Beside the fan in a power supply there is a narrow gap to the case wall, where exhaust air could leak back. The fan's own leads run through it in a sleeve.

- The gap is 3.5 wide and 36.9 high, from the floor to a turned edge at the top.
- The fan is lowered into place after this part is fitted to the wall, and its rear flange, 2 long, is the face to seal against.
- The sleeve is 3.2 across, centred 18.2 above the floor. It must be held there without being cut or crushed.
- Two identical pieces are used, one above the sleeve and one below: 600,000 a year.
- Flame-retardant, in air that can pass 50 °C.

Two blocks of soft sponge can seal the gap and grip the sleeve between them, so no clip is needed. The sponge is closed-cell neoprene, V0, with adhesive on the wall side, cut from sheet on a steel-rule die.

It is 4 thick, and the fan squeezes it to 3.5, or by an eighth. That is enough to touch all along the flange and little enough for the fan to slide down past it.

Each pad is 17 high. With one standing on the floor and 2.4 left between the two, the 3.2 sleeve is pinched by 0.8 of soft material, and 0.5 stays free at the top. The pad is 6 long in the air's direction, three times the flange, so its position along the wall is not critical. Its corners are rounded by 0.5.

The part in CadQuery (millimetres):

```python
"""Fan pad, laid on its adhesive side: z points from the wall to the fan and y up.

The origin is halfway up the pad, level with the rear face of the fan's flange.
"""

import cadquery as cq

PAD_L = 6
PAD_H = 17
PAD_T = 4

r = 0.5

result = (
    cq.Workplane("XY")
    .box(PAD_L, PAD_H, PAD_T, centered=(False, True, False))
    .translate((-PAD_L, 0, 0))
    .edges("|Z")
    .fillet(r)
)
```
